- Closes the oil-filled gear room of a robot wrist and supports the end of a shaft there.
- Datum: the housing's front face, on the shaft axis.
- Housing: bore 66 mm, 14 mm deep; four M5 threads on a 79 mm circle at 45°, tapped through into the gear room.
- Bearing: 15 x 35 x 11 mm, its front side level with the datum face.
- In front of the bearing: an end washer 20 mm across and a screw head, together 7 mm high, turning with the shaft.
- Load: 500 N radial, 130 N outward along the shaft.
- Room: 20 mm in front of the face, before the moving hand.
- 300 needed a year.

Bearing, spigot and flange must share one axis, so the cap is turned from 6061-T6. The drilled and counterbored screw holes are the only other cuts.

A 65.96 mm spigot centres it in the 66 mm bore. It is 11 mm long, as long as the bearing is wide. The bearing's outer ring is pressed into a 34.98 mm seat and rests against a 3 mm shoulder, which takes the outward thrust.

Beyond the shoulder a 29 mm recess runs 8 mm deep, so the 7 mm of washer and screw head turn with 1 mm to spare. A 3 mm floor closes the gear room without a shaft seal. Oil could still creep out past the spigot and along the through threads, so the flange is seated in flange sealant and the M5 screws take a thread locker that seals.

The flange is 96 mm across and 11 mm thick, well inside the 20 mm of room. The M5 heads sink 6 mm into it, so nothing stands proud towards the hand.

The model, in build123d:

```python
"""Throat cap."""

from collections import namedtuple
from math import cos, radians, sin
from build123d import *

TIGHT = 0.02
PITCH = {3: 0.5, 4: 0.7, 5: 0.8, 6: 1, 8: 1.25, 10: 1.5, 12: 1.75, 16: 2, 20: 2.5, 24: 3}
CLEAR = {3: 3.4, 4: 4.5, 5: 5.5, 6: 6.6, 8: 9, 10: 11, 12: 13.5, 16: 17.5, 20: 22, 24: 25}
SLOT_PLAY = 3  # a dowel's slot is this much longer than wide
Holes = namedtuple("Holes", "plane points d depth kind sink fine", defaults=("drill", None, None))  # kind: drill, ream or tap, blind or through, or slot along X; sink: counterbore (d, depth); fine: pitch


def at_z(z, way=1, x=0, y=0):
    return Plane((x, y, z), (1, 0, 0), (0, 0, way))


def polar(r, angle):
    return r * cos(radians(angle)), r * sin(radians(angle))


def bolt_circle(d, count, start=0):
    return [polar(d / 2, start + 360 * k / count) for k in range(count)]


SMALL_BEARING = (15, 35, 11)
SLEEVE_D = 66
SLEEVE_FLANGE_D = 96
SLEEVE_POINTS = bolt_circle(79, 4, 45)
THROAT_CAP_T = 11
THROAT_CAP_HOLES = Holes(at_z(THROAT_CAP_T), SLEEVE_POINTS, CLEAR[5], THROAT_CAP_T, sink=(10, 6))


def listed(features):
    return features if isinstance(features, list) else [features]


def spots(holes, lift=0):
    """Where the holes of one or several patterns lie, lifted along their axis."""
    return [h.plane.location * Pos(x, y, lift) for h in listed(holes) for x, y in h.points]


def outline(points):
    """A polygon; a third number rounds that corner."""
    area = sum(a[0] * b[1] - a[1] * b[0] for a, b in zip(points, [*points[1:], points[0]]))
    with BuildSketch() as sketch:
        Polygon(*[p[:2] for p in (points if area > 0 else points[::-1])], align=None)
        for x, y, radius in (p for p in points if len(p) > 2):
            fillet(sketch.vertices().sort_by_distance((x, y, 0))[0], radius)
    return sketch.sketch


def spin(profile, plane=Plane.XY, mode=Mode.ADD):
    """Revolves a half section (radius, height) about a plane's Z."""
    revolve(plane * (Plane.XZ * outline(profile)), Axis(plane.origin, plane.z_dir), mode=mode)


def pilot_hole(holes):
    """Diameter and full depth of the drill that goes ahead of a blind tap or reamer."""
    return (round(holes.d - (holes.fine or PITCH[holes.d]) + 0.01, 1), holes.depth + 2 * PITCH[holes.d]) if "tap" in holes.kind else (holes.d - 0.2 if holes.d < 13 else round(2 * holes.d - 0.8) / 2, holes.depth + 1)


def drill(*patterns):
    for holes in patterns:
        r, rim = holes.d / 2, holes.sink
        profile = [(0, 0), (rim[0] / 2, 0), (rim[0] / 2, -rim[1]), (r, -rim[1])] if rim else [(0, 0), (r, 0)]
        profile += [(r, -holes.depth)]
        if holes.kind in ("tap", "ream"):
            core, deep = pilot_hole(holes)
            profile += [(core / 2, -holes.depth), (core / 2, -deep), (0, -deep - 0.3 * core)]
        else:
            profile += [(0, -holes.depth)]
        with BuildPart(mode=Mode.PRIVATE) as cutter:
            if holes.kind == "slot":
                with BuildSketch():
                    SlotOverall(holes.d + SLOT_PLAY, holes.d)
                extrude(amount=-holes.depth)
            else:
                spin(profile)
        with Locations(*spots(holes)):
            add(cutter.part, mode=Mode.SUBTRACT)


def stepped(start, outside, inside=(), edge=0.5, noses=(0, 0), last=-1):
    """Half section of a turned piece from steps (diameter, end), with its outer corners chamfered; noses are longer lead-ins at its start and at the end of its last step."""
    def side(steps):
        return [(d / 2, z) for (d, end), begin in zip(steps, [start] + [s[1] for s in steps]) for z in (begin, end)]
    points, profile = side(outside) + side(inside or [(0, outside[-1][1])])[::-1], []
    longer = dict(zip((points[0], side(outside)[2 * last + 1]), noses))
    for before, here, after in zip(points[-1:] + points, points, points[1:] + points[:1]):
        back, on = Vector(before) - Vector(here), Vector(after) - Vector(here)
        if here[0] and on.cross(back).Z > 0 and min(back.length, on.length) > 1.5 * edge:
            profile += [tuple(Vector(here) + way.normalized() * (longer.get(here) or edge))[:2] for way in (back, on)]
        else:
            profile += [here]
    return profile


THROAT_CAP = stepped(-SMALL_BEARING[2], [(SLEEVE_D - 0.04, 0), (SLEEVE_FLANGE_D, THROAT_CAP_T)], [(SMALL_BEARING[1] - TIGHT, 0), (29, THROAT_CAP_T - 3), (0, THROAT_CAP_T)])

with BuildPart() as cap:
    spin(THROAT_CAP)
    drill(THROAT_CAP_HOLES)

result = cap.part
```
